Design the weatherproof cover of a 33 kV insulator, two of which carry a pole-top fuse cutout.
- Core: a glass-epoxy rod 35.9 mm in diameter, with a steel fitting at each end, 49 mm in diameter and 50 mm long. The whole core is 387 mm long. Distances are from one end face.
- The cover must seal rod and fittings against water, at least 3 mm thick. Leave the end faces and the first 2 mm beside them bare for bolting.
- Creepage from metal to metal: 900 mm at least. System voltage is up to 36 kV, with tests at 170 kV impulse and 70 kV power frequency.
- A second insulator stands at 72° to this one. The axes cross 55 mm behind the end face, and each cover must keep to its own side of the plane midway between them.
- One face of every shed looks up in service.
- Sun, rain and salt, −40 to +40 °C.
- 12,000 a year.

A plain sleeve would give less than 390 mm of creepage on this core, so the length has to come from sheds. Eleven of them at 29 mm pitch bring it to nearly 1,200 mm. They alternate between 140 and 115 mm across, which leaves 55 mm of air between neighbouring large rims.

The material is silicone, injected round the finished core so that it bonds to rod and steel and leaves no joint for water. It is 5 mm thick on the rod and 3 mm on the fittings, and starts 3 mm from each end face. The first and last sheds sit over the inner ends of the fittings, where the steel stops.

The mould parts along the axis, so both faces of a shed need a slope to release. The upper face has 9°, which also runs rain off, and the under face 1.5°. Rims are 2.5 mm thick with rounded edges, and the roots have a 3 mm radius. The first shed stands 46 mm from the end, where its 70 mm radius clears the middle plane by about 2 mm.

The model, in CadQuery:

```python
"""Housing."""

from math import dist, radians, tan
import cadquery as cq

INSULATOR_L = 387
SHEDS, FIRST_SHED, SHED_PITCH, SHED_D = 11, 46, 29, (140, 115)
RIM_T, SHED_TOP, SHED_UNDER, SHED_ROOT = 2.5, 9, 1.5, 3  # rim, slopes in degrees, root radius
TRUNK_D, CUFF_D, COLLAR = 46, 55, 3
FITTING_D = 49
FITTING_L = 50
ROD_D = 35.9
EDGE = 1


def outline(corners):
    """A polygon; a corner's third number is its radius."""
    points = [corner[:2] for corner in corners]
    sketch = cq.Sketch().polygon(points + points[:1])
    for radius in {corner[2] for corner in corners if len(corner) == 3}:
        places = [corner[:2] for corner in corners if corner[2:] == (radius,)]
        sketch = (
            sketch.reset()
            .vertices()
            .filter(lambda v: any(dist((v.X, v.Y), place) < 0.01 for place in places))
            .fillet(radius)
        )
    return sketch.reset()


profile = [(FITTING_D / 2, COLLAR), (CUFF_D / 2, COLLAR, EDGE)]
for k in range(SHEDS):
    z, rim = FIRST_SHED + k * SHED_PITCH, SHED_D[k % 2] / 2
    below, above = ((CUFF_D if k == end else TRUNK_D) / 2 for end in (0, SHEDS - 1))
    profile += [(below, z - RIM_T / 2 - (rim - below) * tan(radians(SHED_UNDER)), SHED_ROOT), (rim, z - RIM_T / 2, EDGE),
                (rim, z + RIM_T / 2, EDGE), (above, z + RIM_T / 2 + (rim - above) * tan(radians(SHED_TOP)), SHED_ROOT)]
profile += [(CUFF_D / 2, INSULATOR_L - COLLAR, EDGE), (FITTING_D / 2, INSULATOR_L - COLLAR),
            (FITTING_D / 2, INSULATOR_L - FITTING_L + EDGE), (FITTING_D / 2 - EDGE, INSULATOR_L - FITTING_L), (ROD_D / 2, INSULATOR_L - FITTING_L),
            (ROD_D / 2, FITTING_L), (FITTING_D / 2 - EDGE, FITTING_L), (FITTING_D / 2, FITTING_L - EDGE)]
housing = cq.Workplane("XZ").placeSketch(outline(profile)).revolve(360, (0, 0, 0), (0, 1, 0))

result = housing
```
